Please design the link between a robot's wrist servo and its hand. It turns ±90° about the wrist axis, which is the datum together with the servo's mid-plane.

On each side is a disc of 19.2 mm diameter with four M3 threads on a 14 mm circle and a 0.5 mm chamfer. With the discs pressed home, the outer faces are 18.6 mm from the mid-plane. The left disc is driven; the right one idles and can slide sideways. Both stand on soft rubber rings, which hold the loose discs' faces out at 18.9 mm and may be squeezed 0.25 mm while the hand goes on. The left disc's centre screw, with a 5.6 mm head, goes in last.

The hand's flat heel lies 24 mm ahead of the axis, with four M3 threads on a 14 mm circle turned 45°. The servo's rounded front corners reach 14.7 mm from the axis. Bracket screws stand in the way from 28 mm outwards. The wrist torque is 0.9 N m, and a lead of three 1.4 mm wires, side by side, must pass between servo and heel.

Holding the hand on both sides keeps its weight from rocking the servo's output, so the part is a U. It is laser-cut from 1.52 mm 5052 and folded twice.

Inside, the legs are 18.6 and 18.7 mm from the mid-plane. The extra 0.1 mm lets the U ride on over the discs' chamfers, while the rubber rings give way by (2 × 18.9 - 37.3) / 2 = 0.25 mm each. The idler disc then slides out to its leg and takes up the scatter of the folds.

The idler disc turns freely, so the driven leg takes all the torque, but each of its screws carries only 0.9 / (4 × 0.007) = 32 N.

The U is 24 mm wide, and its far corners swing at 27 mm, inside the bracket's screws. The back's inner face is 22.5 mm from the axis, which clears the servo's corners by over 7 mm. The heads of the heel's screws stand 2.9 mm inside it with their washers, which leaves nearly 5 mm there, enough for the lead's 1.4 mm wires. An 8 mm hole in each leg admits the centre screw's head. The back has the same opening.

The part in CadQuery (millimetres):

```python
"""Wrist yoke."""

import math
import cadquery as cq

SHEET = 1.52
BEND_R = SHEET
CLEAR_M3 = 3.2
DISC_FACE = 18.6
DISC_CIRCLE = 7
DISC_HOLES = [(DISC_CIRCLE, 0), (0, DISC_CIRCLE), (-DISC_CIRCLE, 0), (0, -DISC_CIRCLE)]
YOKE_W, YOKE_L, YOKE_OPENING = 24, 24, 8
YOKE_PLAY = 0.1  # the idler disc slides on its boss, and takes up this and the fold's scatter
YOKE_HOLES = [(sx * DISC_CIRCLE / math.sqrt(2), sz * DISC_CIRCLE / math.sqrt(2)) for sx in (1, -1) for sz in (1, -1)]


def block(width, back, radius):
    """A block between the leg ends and back, with its two back corners rounded."""
    return (
        cq.Workplane("XY")
        .box(width, back + half, YOKE_W)
        .edges("|Z and >Y")
        .fillet(radius)
        .translate((YOKE_PLAY / 2, (back - half) / 2, 0))
    )


def holes(plane, points):
    """The opening and its ring of screw holes, ready to extrude."""
    return plane.circle(YOKE_OPENING / 2).pushPoints(points).circle(CLEAR_M3 / 2)


back, half = YOKE_L - SHEET, YOKE_W / 2
inside = 2 * DISC_FACE + YOKE_PLAY

leg = (
    cq.Workplane("YZ")
    .polyline([(YOKE_L, -half), (YOKE_L, half), (-5, half), (-half, 5), (-half, -5), (-5, -half)])
    .close()
    .extrude(YOKE_L, both=True)
    .edges("|X and (not >Y)")
    .fillet(3)
)

result = (
    block(inside + 2 * SHEET, YOKE_L, BEND_R + SHEET)
    .cut(block(inside, back, BEND_R))
    .intersect(leg)
    .cut(holes(cq.Workplane("YZ"), DISC_HOLES).extrude(YOKE_L, both=True))
    .cut(holes(cq.Workplane("XZ", origin=(0, YOKE_L, 0)), YOKE_HOLES).extrude(SHEET))
)
```
